Right-handed propeller for an underwater thruster that must push about equally well in both directions, with some 170 N. The motor gives 1.8 N m at 2,600 rpm and 4 N m at peak.

Datum: the rear face of the nut that holds the propeller, 22 mm across; distances run aft. The shaft is 8.97 mm in diameter there. A slotted spring pin (ISO 8752), 3 mm thick in its hole and 20 mm long, passes through it at 25.3 mm and drives the propeller. Outside the shaft its ends spring open, to as much as 3.5 mm. The thruster's fixed nose begins at 28 mm. The duct's throat is 132 mm in diameter from -2 to 30 mm, and its struts begin behind that.

The water is salt and carries sand, and bits of rope get in. The thruster's housing and shaft are stainless steel. Four per vehicle make 20 a year.

Twenty a year don't pay for a casting pattern, so each propeller is milled from 316 plate on both sides and polished. The steel stands up to sand and matches the shaft, so no couple forms between them.

The diameter is 130 mm, which leaves 1 mm to the duct's wall. Three blades have a pitch of 112 mm, so at 2,600 rpm the helix advances 4.9 m/s. For thrust both ways, each blade's outline is symmetrical about its middle and its two faces are alike.

Blades are 4 mm thick at the hub and 2 mm at the tip. Their roots are rounded to 7 mm, which lets a sturdy cutter reach in and spares the place where bending is greatest.

The hub is 22 mm across, flush with the nut, and 27 mm long, so it runs 1 mm clear of the nose. A slot 3.6 mm wide and 3.2 mm deep across its rear face sits on the drive pin. The nut clamps the hub against the pin, and the pin takes the torque. The pin's free ends open to between 3.3 and 3.5 mm, so a slot 3.2 mm wide would be up to 0.3 mm too narrow to go over them; this one leaves at least 0.1 mm.

The part in build123d (millimetres):

```python
"""Right propeller. z runs aft along the shaft, and the nut's rear face, from which the brief measures, lies at z = 28."""

import math
from build123d import *

Z = Vector(0, 0, 1)
UP = (Align.CENTER, Align.CENTER, Align.MIN)
CUT = Mode.SUBTRACT
HUB_D, HUB_Z, PROP_R, PROP_PITCH, BLADES = 22, (28, 55), 65, 112, 3
BLADE_CUT = 4.4, 8  # width of a cut square to the axis, at root and tip: the blade is 4 thick at the hub and 2 at the tip
ROOT_R, ROOT_SINK = 7, 0.1  # the blades' roots are rounded for the cutter
PROP_BORE = 9
PROP_SLOT = 3.6, 3.2  # width and depth: the drive pin's free ends open to as much as 3.5


def at(origin, z=Z, x=None):
    return Location(Plane(origin=origin, x_dir=x, z_dir=z))


def both(centre, reach):
    return [centre - reach, centre + reach]


def rect(x0, x1, y0, y1, r=0):
    return [(x0, y0, r), (x1, y0, r), (x1, y1, r), (x0, y1, r)]


def outline(points):
    """A face through (x, y) or (x, y, corner radius)."""
    if sum(a[0] * b[1] - a[1] * b[0] for a, b in zip(points, points[1:] + points[:1])) < 0:
        points = points[::-1]
    face = Face(Wire.make_polygon([p[:2] for p in points]))
    for r in sorted({p[2] for p in points if len(p) > 2 and p[2]}):
        face = face.fillet_2d(r, [v for v in face.vertices() if any(p[2:] == (r,) and math.dist(p[:2], (v.X, v.Y)) < 1e-4 for p in points)])
    return face


def pad(outlines, plane, amount, mode=Mode.ADD):
    """Extrudes outlines that are drawn on a plane."""
    extrude([plane * outline(points) for points in outlines], amount=amount, dir=plane.z_dir, mode=mode)


def block(x0, x1, y0, y1, z0, z1, r=0, mode=Mode.ADD):
    pad([rect(x0, x1, y0, y1, r)], Plane.XY.offset(z0), z1 - z0, mode)


def boss(points, way, d, length, mode=Mode.ADD):
    with Locations(*[at(p, way) for p in points]):
        Cylinder(d / 2, length, align=UP, mode=mode)


def drill(points, way, d, depth):
    boss(points, way, d, depth, CUT)


def rooted(blade, heel):
    """A blade's outline with its root rounded into the hub, inside which it runs to a point."""
    with BuildSketch(mode=Mode.PRIVATE) as sketch:
        add(blade)
        Circle(HUB_D / 2 - ROOT_SINK)
        fillet(sketch.vertices().filter_by(lambda v: 0 < v.X < HUB_D / 2 and abs(v.Y) > 1), ROOT_R)
    edges = [e for e in sketch.edges() if (e @ 0.5).length > HUB_D / 2]
    ends = [p for e in edges for p in (e @ 0, e @ 1) if p.length < HUB_D / 2]
    return Face(Wire(edges + [Edge.make_line(p, (heel, 0)) for p in ends]))


def blade_section():  # square to the axis, at the hub's middle
    return rooted(outline([(6, -BLADE_CUT[0] / 2), (PROP_R + 5, -BLADE_CUT[1] / 2), (PROP_R + 5, BLADE_CUT[1] / 2), (6, BLADE_CUT[0] / 2)]), 2)


def blade_plan():
    tip, root = Vector(PROP_R, 0).rotate(Axis.Z, 28), Vector(HUB_D / 2 - 2, 0).rotate(Axis.Z, 16)
    belly = Vector(0.6 * PROP_R, 0).rotate(Axis.Z, 36)
    with BuildSketch(mode=Mode.PRIVATE) as plan:
        with BuildLine():
            ThreePointArc(tip, (PROP_R, 0), (tip.X, -tip.Y))
            Line((root.X, -root.Y), root)
            for s in (-1, 1):
                ThreePointArc(*((p.X, s * p.Y) for p in (root, belly, tip)))
        make_face()
        fillet(plan.vertices().filter_by(lambda v: v.X > 0.8 * PROP_R and abs(v.Y) > 1), 8)
    return rooted(plan.face(), 6)


low, length = HUB_Z[0] - 4, HUB_Z[1] - HUB_Z[0] + 8
turn = 360 * length / PROP_PITCH
start = blade_section().rotate(Axis.Z, -turn / 2).translate((0, 0, low))
with BuildPart(mode=Mode.PRIVATE) as blade:
    extrude(Pos(0, 0, HUB_Z[0]) * blade_plan(), amount=HUB_Z[1] - HUB_Z[0], dir=Z)
    add(Solid.extrude_linear_with_rotation(start, (0, 0, low), (0, 0, length), turn), mode=Mode.INTERSECT)
with BuildPart() as propeller:
    boss([(0, 0, HUB_Z[0])], Z, HUB_D, HUB_Z[1] - HUB_Z[0])
    with PolarLocations(0, BLADES, start_angle=180 / BLADES):
        add(blade.part)
    drill([(0, 0, HUB_Z[0])], Z, PROP_BORE, HUB_Z[1] - HUB_Z[0])
    block(*both(0, HUB_D / 2 + 1), *both(0, PROP_SLOT[0] / 2), HUB_Z[1] - PROP_SLOT[1], HUB_Z[1], mode=CUT)  # for the drive pin

result = propeller.part
```
